A round-knife head is carried from below, through the slit that it cuts. Design the carrier. From the blade's axis, x points back along the travel and z up; y counts from the blade's rear face toward the goods that are kept.

- Blade: 110 mm across, 1.2 mm thick. Table top at z = -50.
- Gear case: face at y = 6.8, M4 threads 24 mm from the axis at -20, 27 and 74 degrees (from x toward z). A 26 mm spindle flange turns in between.
- Foot below: face at y = -12.2, M5 threads at x = 0 and 34, z = -64.
- A 4 mm mains lead leaves the foot at x = 13, z = -64 and enters the case at x = 18, z = 31. It must be shielded from the blade.
- A 0.8 mm sheet cover shuts the lead in from behind. The foot's screws hold its lower end, and an M3 screw at x = 48, z = 6 its upper end.
- Firm goods 25 mm thick pass. Kept goods mustn't be pushed aside.
- Load: 100 N along x, 80 mm above the axis, at every start.

300 a year.

Only the slit is free, so the part is a crescent behind the blade, 1 mm off its rim. Its neck spans radii 56 to 70 mm and is 10 mm thick, all on the offcut's side. The nose is 0.4 mm thick and lies within the blade's thickness; from there a bevel turns the offcut away.

Above the goods, at z = -23, the neck joins a 6 mm web that fits between blade and gear case with 0.8 mm to spare. An arc of 16 mm radius in the web's edge clears the spindle flange.

The lead lies in a 5 mm groove in the back, so solid steel stands between it and the blade.

Bevel and groove leave the neck lopsided, so it also bends sideways. That leaves about 74 mm³ of section modulus at its outer rear edge. 100 N at a lever of 137 mm gives about 185 MPa there, too much for aluminium at every start. Hence quenched and tempered 42CrMo4: laser-cut from plate, milled from both sides and plated.

CAD program (build123d, mm):

```python
"""Standard. It follows the blade through the cut and carries the head; its nose turns the offcut aside.

The origin lies on the blade's axis, 9.8 mm from the blade's rear face toward the kept goods. X points back along the travel, Z up.
"""

from math import cos, radians, sin, sqrt, tan
from typing import NamedTuple
from build123d import *

FRONT = (0, -1, 0)
BACK = (0, 1, 0)
UP = (0, 0, 1)
PITCH = {3: 0.5, 4: 0.7, 5: 0.8, 6: 1, 8: 1.25, 10: 1.5, 12: 1.75}  # ISO 261, coarse
CLEARANCE = {3: 3.4, 4: 4.5, 5: 5.5, 6: 6.6, 8: 9, 10: 11}  # ISO 273, medium
SINK = {3: 6.9, 4: 9.2, 5: 11.4}  # for ISO 10642 heads
DRILL_POINT = 118


class Holes(NamedTuple):
    """Like holes that enter a face at points; out is that face's normal."""
    points: list
    out: tuple
    d: float
    depth: float
    blind: bool = False
    thread: bool = False
    reamed: bool = False
    sink: float = 0
    counterbore: tuple = ()

    @property
    def drill_d(self):
        return round(self.d - PITCH[self.d] + 0.01, 1) if self.thread else self.d

    @property
    def drill_depth(self):
        return self.depth + 2.5 * PITCH[self.d] if self.thread and self.blind else self.depth


class Bevel(NamedTuple):
    """A slope round the blade's axis, between two angles. Its foot lies at radius r and y = tip, and it rises to y = top."""
    r: float
    tip: float
    top: float
    slope: float
    angles: tuple


def tapped(points, out, m, depth, blind=True):
    return Holes(points, out, m, depth, blind=blind, thread=True)


def cleared(points, out, m, depth, **more):
    return Holes(points, out, CLEARANCE[m], depth, **more)


def onto(holes, level):
    """The points of these holes, moved along their axis to that coordinate."""
    return [tuple(level if o else v for v, o in zip(p, holes.out)) for p in holes.points]


def polar(r, angle):
    return r * cos(radians(angle)), r * sin(radians(angle))


RAIL_Z = 778
POST_ZS = (-140, 52)
BLADE_Z = 900
STANDARD_T, STANDARD_BACK, STANDARD_HUB, STANDARD_NOSE, STANDARD_UNDER = 6, -3, 16, 14, -23  # its web, behind the blade and above the goods
STANDARD_FRONT = STANDARD_BACK - STANDARD_T
NECK_RS, NECK_START, NECK_TOP, NECK_FRONT, NECK_BACK = (56, 70), 17, 9, -22, -12  # broad enough to take the lead past the blade
NOSE_YS, RIDGE_R, RIDGE_FILLET = (-10.8, -10.4), 61, 3.5
NOSE_BEVEL = Bevel(NECK_RS[0] - 0.15, NOSE_YS[0] + 0.2, NECK_FRONT - 0.05, 49, (-62, 20))  # the flank of an 82 degree cutter
RIDGE_BEVEL = Bevel(RIDGE_R + 0.3, NECK_BACK + 0.1, NOSE_YS[1] + 0.1, 30, (-80, -26))
FOOT_Z = RAIL_Z + POST_ZS[1] - BLADE_Z
FOOT_PAD_TOP = -57
FOOT_HEEL = 40
FOOT_PAD_X = -6
FOOT_SCREW_Z = -64
FOOT_THREADS = tapped([(x, NECK_FRONT, FOOT_SCREW_Z) for x in (0, 34)], BACK, 5, 10.5)
LEAN = 30


def upright(x, z):
    """A place on the leaning head, in the knife's upright axes."""
    return x * cos(radians(LEAN)) + z * sin(radians(LEAN)), z * cos(radians(LEAN)) - x * sin(radians(LEAN))


CASE_TOP = 56
STANDARD_THREADS = tapped([(x, STANDARD_BACK, z) for x, z in (polar(24, a) for a in (10, 57, 104))], FRONT, 4, 12)
LEAD_R = 65.5
LEAD_ANGLES = (-78.5, -71, -4)
LEAD_BEND = 15
LEAD_Z = 36
LEAD_GROOVE, LEAD_SLOT, LEAD_FLOORS = 5, 6, (NECK_BACK - 4.2, STANDARD_BACK - 4.6)
LEAD_PATH = [polar(LEAD_R, LEAD_ANGLES[2]), polar(LEAD_R / cos(radians(9)), LEAD_ANGLES[2] + 9), upright(0, LEAD_Z)]
LEAD_COVER_THREAD = tapped([(48, STANDARD_BACK, 6)], BACK, 3, STANDARD_T, blind=False)
STANDARD_TOP = CASE_TOP - 2
STANDARD_SINKS = cleared([(x, STANDARD_FRONT, z) for x, z in (upright(x, z) for x, _, z in STANDARD_THREADS.points)], FRONT, 4, STANDARD_T, sink=SINK[4])
STANDARD_FOOT_HOLES = cleared(onto(FOOT_THREADS, NECK_BACK), BACK, 5, NECK_BACK - NECK_FRONT)
STANDING, HANGING = (Align.CENTER, Align.CENTER, Align.MIN), (Align.CENTER, Align.CENTER, Align.MAX)


def at(point, out=UP):
    return Plane(point, z_dir=out).location


def seats(holes, lift=0):
    """Where the screws of these holes sit, lift above the face."""
    return [at(Vector(p) + Vector(holes.out) * lift, holes.out) for p in holes.points]


def across_y(y):
    """Sketch plane at y with x to the right and z up; it faces -y."""
    return Plane.XZ.offset(-y)


def round_blade(points, angles, mode=Mode.ADD):
    """Revolves a section (r, y) about the blade's axis; angles count from x toward z."""
    x, z = polar(1, angles[0])
    revolve(outline(points, Plane((0, 0, 0), (x, 0, z), (-z, 0, x))), Axis((0, 0, 0), FRONT), angles[1] - angles[0], mode=mode)


def block(xs, ys, zs, mode=Mode.ADD):
    with Locations((sum(xs) / 2, sum(ys) / 2, sum(zs) / 2)):
        Box(abs(xs[1] - xs[0]), abs(ys[1] - ys[0]), abs(zs[1] - zs[0]), mode=mode)


def drill(*groups):
    """Cuts these holes into the piece that is being built."""
    for holes in groups:
        with Locations(*seats(holes)):
            Cylinder(holes.d / 2, holes.depth, align=HANGING, mode=Mode.SUBTRACT)
            if holes.sink:
                Cone(holes.d / 2, holes.sink / 2, (holes.sink - holes.d) / 2, align=HANGING, mode=Mode.SUBTRACT)
            if holes.counterbore:
                Cylinder(holes.counterbore[0] / 2, holes.counterbore[1], align=HANGING, mode=Mode.SUBTRACT)
            if holes.blind:
                Cylinder(holes.drill_d / 2, holes.drill_depth, align=HANGING, mode=Mode.SUBTRACT)
                with Locations((0, 0, -holes.drill_depth)):
                    Cone(0, holes.drill_d / 2, holes.drill_d / 2 / tan(radians(DRILL_POINT / 2)), align=HANGING, mode=Mode.SUBTRACT)


def outline(points, plane=Plane.XY):
    """A sketch through points; a third number rounds that corner."""
    with BuildSketch() as sketch:
        Polygon(*[p[:2] for p in points], align=None)
        for x, y, radius in (p for p in points if len(p) > 2):
            fillet(sketch.vertices().sort_by_distance((x, y, 0))[0], radius)
    face = sketch.face()
    return plane * (face if face.normal_at().Z > 0 else -face)


def lead_arc(start, end):
    """The lead's way round the blade, between two angles."""
    with BuildLine() as way_round:
        CenterArc((0, 0), LEAD_R, start, end - start)
    return way_round.wire()


def lead_line():
    """The lead's way across the web to the gear case."""
    with BuildLine() as way_across:
        FilletPolyline(*LEAD_PATH, radius=LEAD_BEND)
    return way_across.wire()


def lead_band(path, width):
    with BuildSketch() as band:
        with BuildLine():
            add(path)
            offset(amount=width / 2)
        make_face()
    return band.face()


def standard_outline():
    """A crescent from the foot's pad up to a web round the spindle."""
    inner, outer = NECK_RS
    with BuildSketch() as sketch:
        Circle(outer)
        Circle(inner, mode=Mode.SUBTRACT)
        add(outline([(NECK_START, FOOT_Z), (2 * outer, FOOT_Z), (2 * outer, NECK_TOP), (NECK_START, NECK_TOP)]), mode=Mode.INTERSECT)
        add(outline([(FOOT_PAD_X, FOOT_Z, 2), (FOOT_HEEL, FOOT_Z, 2), (FOOT_HEEL, FOOT_PAD_TOP), (FOOT_PAD_X, FOOT_PAD_TOP, 2)]))
        add(outline([(STANDARD_NOSE, STANDARD_UNDER, 5), (inner, STANDARD_UNDER), (sqrt(outer ** 2 - NECK_TOP ** 2), NECK_TOP), (*upright(26, STANDARD_TOP), 20),
                     (*upright(-13, STANDARD_TOP), 5), upright(-13, 0), (STANDARD_NOSE, 0)]))
        Circle(STANDARD_HUB, mode=Mode.SUBTRACT)
    return sketch.face()


def neck_relief():
    """Where the neck's back lies clear of the kept goods: behind the ridge, and on the pad."""
    reach = NECK_RS[1] + 5
    with BuildSketch() as relief:
        add(outline([(-reach, -reach), (reach, -reach), (reach, STANDARD_UNDER), (0, STANDARD_UNDER), (0, FOOT_PAD_TOP), (-reach, FOOT_PAD_TOP)]))
        Circle(RIDGE_R, mode=Mode.SUBTRACT)
        add(outline([(-reach, -reach), (reach, -reach), (reach, FOOT_PAD_TOP), (-reach, FOOT_PAD_TOP)]))
        fillet(relief.vertices().sort_by_distance((RIDGE_R, STANDARD_UNDER, 0))[0], RIDGE_FILLET)
    return relief.face()


def bevel_round_blade(r, tip, top, slope, angles):
    """It runs out in a cone at each end."""
    height = top - tip
    half = abs(height) / tan(radians(slope))
    round_blade([(r, tip), (r - half, top), (r + half, top)], angles, Mode.SUBTRACT)
    with Locations(*[at((x, tip, z), (0, height, 0)) for x, z in (polar(r, angle) for angle in angles)]):
        Cone(0, half, abs(height), align=STANDING, mode=Mode.SUBTRACT)


span = (-2 * NECK_RS[1], 2 * NECK_RS[1])
with BuildPart() as standard:
    extrude(across_y(STANDARD_BACK) * standard_outline(), STANDARD_BACK - NECK_FRONT, dir=FRONT)
    round_blade([(0, NECK_FRONT), (NECK_RS[0], NECK_FRONT), (NECK_RS[0], STANDARD_FRONT), (0, STANDARD_FRONT)], (0, 360), Mode.SUBTRACT)
    block(span, (NECK_FRONT, STANDARD_FRONT), (NECK_TOP, span[1]), Mode.SUBTRACT)
    block(span, (NOSE_YS[1], STANDARD_BACK), (span[0], STANDARD_UNDER), Mode.SUBTRACT)
    extrude(across_y(NECK_BACK) * neck_relief(), NOSE_YS[1] - NECK_BACK, dir=BACK, mode=Mode.SUBTRACT)
    bevel_round_blade(*NOSE_BEVEL)
    bevel_round_blade(*RIDGE_BEVEL)
    for path, width, floor in ((lead_arc(*LEAD_ANGLES[:2]), LEAD_SLOT, NECK_FRONT), (lead_arc(*LEAD_ANGLES[1:]), LEAD_GROOVE, LEAD_FLOORS[0]), (lead_line(), LEAD_GROOVE, LEAD_FLOORS[1])):
        extrude(across_y(floor) * lead_band(path, width), STANDARD_BACK - floor, dir=BACK, mode=Mode.SUBTRACT)
    drill(STANDARD_SINKS, STANDARD_FOOT_HOLES, LEAD_COVER_THREAD)

result = standard.part
```
